Grass and grit must be kept off a short drive chain that runs between two plates, 28 mm apart, of a mower's wheel arm; this piece shields one side of it, above or below. Measured from the axle along the chain line, the motor's sprocket is at 90 mm and moves ±5 mm for tensioning. The chain reaches 27 mm from the line, and its slack run bows out by another 4 mm. A block round the axle's sprocket, open toward the motor, closes the gap there; its two legs end 22 mm from the axle, 32 to 38 mm to either side of the line. The inboard plate has 4 mm screw holes 48 and 61 mm beyond the motor's centre, 21 mm to either side of the line. The lower piece must come out between the plates with the chain in place. It carries no load but sees oil, water and sun, and 400 are made a year.

With no load to carry, the case only needs clearance, a close fit between the plates and a material that stands oil. I print it in PA12. At 400 a year a mould is hard to justify for a shape that is one outline raised to a constant height, and that shape prints upright without supports.

The wall is 3 mm thick with its inside 33 mm from the chain line, so the chain has 6 mm of room and the bowed run still 2 mm. The round end is centred 3 mm beyond the motor, which leaves 4 mm when the motor is drawn fully out.

A height of 27.6 mm slides between the plates. The piece starts 0.4 mm from the axle's block and stops 0.3 mm short of the centre line. Because it is symmetrical through its height, turning it over makes the opposite half.

A solid tail carries two 2.7 mm pilot holes for 3.5 mm screws for plastics.

CAD program (build123d, mm):

```python
"""Chain case. One half, from the axle block round the motor's sprocket; the lower one slides out between the plates."""

from build123d import *

CHAIN_PITCH = 9.525
CHAIN_LINKS = 34
TEETH = 15
CHAIN_C = (CHAIN_LINKS - TEETH) / 2 * CHAIN_PITCH - 0.25  # as set: the slack run bows 4
CASE_R, CASE_WALL, CASE_H, CASE_END, CASE_SCREWS = 36, 3, 27.6, 3, [(48, 21), (61, 21)]  # chain case; its end and screws from the motor
AXLE_BLOCK_LEG = 22
CASE_PILOT = 2.7

length, (near, y), (far, _) = CHAIN_C + CASE_END, *CASE_SCREWS
with BuildPart() as part:
    with BuildSketch():
        with Locations((length / 2, 0)):
            SlotCenterToCenter(length, 2 * CASE_R)
        with Locations((CHAIN_C + near - 6, y)):
            SlotCenterToCenter(2 * (far - near + 6), 11)
        with Locations((length / 2, 0)):
            SlotCenterToCenter(length, 2 * (CASE_R - CASE_WALL), mode=Mode.SUBTRACT)
        with Locations(*[(CHAIN_C + x, y) for x, y in CASE_SCREWS]):
            Circle(CASE_PILOT / 2, mode=Mode.SUBTRACT)
        split(bisect_by=Plane.ZX.offset(0.3))
        split(bisect_by=Plane.YZ.offset(AXLE_BLOCK_LEG + 0.4))
    extrude(amount=CASE_H / 2, both=True)

result = part.part
```
